This is one long side of the frame of a pallet shuttle that runs on two aisle rails. y counts along the vehicle from its middle, z up from the rail top.

- Two driven 40 mm axles at y = -669 and -891, z = 100, are lowered in with their bearings on. Each bearing has four M14 bolts on a 102 mm square, and 8 mm dowels 57 mm to either side.
- Two fixed axles have 25 mm spigots at y = 669 and 891, z = 100.
- A lane vehicle crosses in the middle, between two 10 mm cross walls. These stand on the plate at z = 15, from y = ±545 to ±555, and are welded to it; between y = -555 and 555 the plate may not rise above z = 15.
- A frame tube lies alongside. The plate's own share of the bending in the crossing is 0.8 kN m.
- Cross plates close the frame at y = ±1,057.
- Covers lie on the top edge at z = 204, held by M6 screws.
- Cabinets are held through the plate by M6 screws at y = ±780 and ±1,000, z = 186, and end skirts by M6 threads in it at y = ±1,010, z = 115 and 150.
- The tensioner of the chain between the driven axles is clamped by an M12 bolt at y = -780, and moves 35 mm down from z = 77.
- An M18 photocell sits at y = -578, z = 36. Cables pass in 16 mm holes at y = ±1,025, z = 72, and at y = 578, z = 38.
- On one side of the frame, blocks for guide rollers are welded under the plate's ends at z = 35; the same plate serves both sides.
- The rail's flange is 28 mm outboard of the plate's inner face.
- 700 a year, -30 to +45 °C.

The crossing decides the outline. The plate reaches z = 204 toward its ends, but drops to z = 15 in the middle, where a strip 67 mm high remains. In 15 mm S355 its modulus is 15 x 67²/6 = 11,200 mm³, so 0.8 kN m gives 71 MPa.

Fifteen millimetres also leaves 4.5 mm of metal beside each M6 thread in the top edge, and keeps 13 mm clear of the rail.

The driven axles need an opening from above, so each gets a 44 mm slot that runs out through the top. The bearing housing bridges it with its four bolts, in 16 mm holes that let it be set to a gauge. The dowel holes are reamed together with the housing.

Laser cutting makes the outline, the slots and the larger holes in one pass. Welding would pull the spigot seats out of line, so those are reamed afterwards.

The part in build123d (millimetres):

```python
"""Side plate."""

import math
from functools import cache
from build123d import *

THREAD_PITCH = {3: 0.5, 4: 0.7, 5: 0.8, 6: 1, 8: 1.25, 10: 1.5, 12: 1.75, 14: 2}
CLEAR = {3: 3.4, 4: 4.5, 5: 5.5, 6: 6.6, 8: 9, 10: 11, 12: 13.5, 14: 16}
CHAINS = {"08B": (12.7, 8.51, 7.75, 11.3, 17, 11.8), "10B": (15.875, 10.16, 9.65, 13.3, 19.6, 14.7), "12B": (19.05, 12.07, 11.68, 15.6, 22.7, 16.1),
          "16B": (25.4, 15.88, 17.02, 25.4, 36.1, 21)}
UCF208 = dict(bore=40, ring=52, length=51.2, hub=100, high=36, flange=15, bolts=[(x, y) for x in (-51, 51) for y in (-51, 51)], ear=14,
              dowel=8, dowels=[(0, -57), (0, 57)])
PHOTOCELL_HOLE = 18.5
LEAD_HOLE = 16
LANE_EYE_Y, LANE_EYE_Z = 578, 36  # the photocell, beside the inner driven axle
WHEEL_D = 200
AXLE_Z = WHEEL_D / 2
INNER_Y = 669
OUTER_Y = INNER_Y + 14 * CHAINS["10B"][0]
SIDE_T = 15
SIDE_TOP = 204
SIDE_BOTTOM = -52
SIDE_STEP_Y, SIDE_STEP_Z, NOSE_Z = 975, 20, 35
FRAME_TOP = 15
TUBE_Y = 755
WALL_Y = 545
WALL_T = 10
CHEEK_Y = WALL_Y + WALL_T
END_Y, END_T, END_TOP, SKIRT_T = 1072, 12, 84, 3
NOSE_Y = END_Y - SKIRT_T - END_T
AXLE_SLOT = 44
SWITCH_Y = 1025
SWITCH_LEAD_Z = 72
SPIGOT_D = 25
SHOE_D, SHOE_Y, SHOE_TRAVEL = 40, (INNER_Y + OUTER_Y) / 2, 35  # the tandem chain's shoe; its travel takes up 11 mm of chain
GAP_LEAD = (578, 38)
FENDER_SCREWS = (820, 960)
DECK_SCREWS = (580, 630)
STRIP_SCREW_Y = 720
CABINET_SCREWS, SKIRT_SCREWS = [(780, 186), (1000, 186)], [(1010, 115), (1010, 150)]
X, Y, Z = Vector(1, 0, 0), Vector(0, 1, 0), Vector(0, 0, 1)
SIDES = (-1, 1)
CUT = Mode.SUBTRACT


def at(x, y, z, axis=Z, across=None):
    """A place whose own z points along axis, and whose own x along across."""
    return Location(Plane((x, y, z), across or (Y if abs(axis.X) > 0.9 else X), axis))


def holes(d, places, depth=50):
    """Holes that reach depth to either side of their places."""
    with Locations(*places):
        Cylinder(d / 2, 2 * depth, mode=CUT)


def outline(points, plane=Plane.XY):
    """A face from corners (u, v) or (u, v, radius)."""
    face = Face(Wire.make_polygon([p[:2] for p in points]))
    for u, v, radius in (p for p in points if len(p) == 3):
        face = face.fillet_2d(radius, [face.vertices().sort_by_distance((u, v, 0))[0]])
    return plane * (face if face.normal_at().Z > 0 else -face)


def both_ways(half):
    """An outline that is symmetric about u = 0, from its right half."""
    return [*half, *((-p[0], *p[1:]) for p in reversed(half))]


def tapped(d, depth, places, pitch=None, spare=3):
    """Blind threads, drilled some pitches deeper."""
    pitch = pitch or THREAD_PITCH[d]
    core, end = (d - pitch) / 2, depth + spare * pitch
    tool = Solid.revolve(outline([(0, 0), (d / 2, 0), (d / 2, -depth), (core, -depth), (core, -end), (0, -end - 0.6 * core)], Plane.XZ), 360, Axis.Z)
    with Locations(*places):
        add(tool, mode=CUT)


def slot(length, width, place, depth=50, mode=CUT):
    """A slot along the place's own x that reaches depth to either side."""
    reach, r = (length - width) / 2, width / 2
    rim = Wire([Edge.make_line((-reach, -r), (reach, -r)), Edge.make_three_point_arc((reach, -r), (reach + r, 0), (reach, r)),
                Edge.make_line((reach, r), (-reach, r)), Edge.make_three_point_arc((-reach, r), (-reach - r, 0), (-reach, -r))])
    add(place * Pos(0, 0, -depth) * Solid.extrude(Face(rim), (0, 0, 2 * depth)), mode=mode)


def pitch_radius(size, teeth):
    return CHAINS[size][0] / 2 / math.sin(math.pi / teeth)


SHOE_Z = AXLE_Z - pitch_radius("10B", 20) + CHAINS["10B"][5] / 2 + SHOE_D / 2 + 0.7


@cache
def make_side_plate():
    """Flat in x (along the aisle) and y (up)."""
    half = [(TUBE_Y, SIDE_BOTTOM), (TUBE_Y, SIDE_STEP_Z, 20), (SIDE_STEP_Y, SIDE_STEP_Z), (SIDE_STEP_Y, NOSE_Z), (NOSE_Y, NOSE_Z), (NOSE_Y, END_TOP),
            (NOSE_Y - 19, SIDE_TOP), (CHEEK_Y, SIDE_TOP), (CHEEK_Y, FRAME_TOP)]
    with BuildPart() as plate:
        extrude(outline(both_ways(half)), SIDE_T)
        for y in (INNER_Y, OUTER_Y):
            slot(2 * SIDE_TOP, AXLE_SLOT, Pos(-y, AXLE_Z + SIDE_TOP - AXLE_SLOT / 2) * Rot(0, 0, 90))
            holes(CLEAR[14], [(u - y, AXLE_Z + v) for u, v in UCF208["bolts"]])
            holes(UCF208["dowel"], [(v - y, AXLE_Z + u) for u, v in UCF208["dowels"]])
            holes(SPIGOT_D, [(y, AXLE_Z)])
        slot(SHOE_TRAVEL + CLEAR[12], CLEAR[12], Pos(-SHOE_Y, SHOE_Z - SHOE_TRAVEL / 2) * Rot(0, 0, 90))
        holes(PHOTOCELL_HOLE, [(-LANE_EYE_Y, LANE_EYE_Z)])
        holes(6, [(s * y, z) for s in SIDES for y, z in SKIRT_SCREWS])
        holes(CLEAR[6], [(s * y, z) for s in SIDES for y, z in CABINET_SCREWS])
        holes(LEAD_HOLE, [(s * SWITCH_Y, SWITCH_LEAD_Z) for s in SIDES])
        holes(LEAD_HOLE, [GAP_LEAD])
        tapped(6, 15, [at(s * y, SIDE_TOP, SIDE_T / 2, Y) for s in SIDES for y in (*FENDER_SCREWS, *DECK_SCREWS, STRIP_SCREW_Y)])
    return plate.part


result = make_side_plate()
```
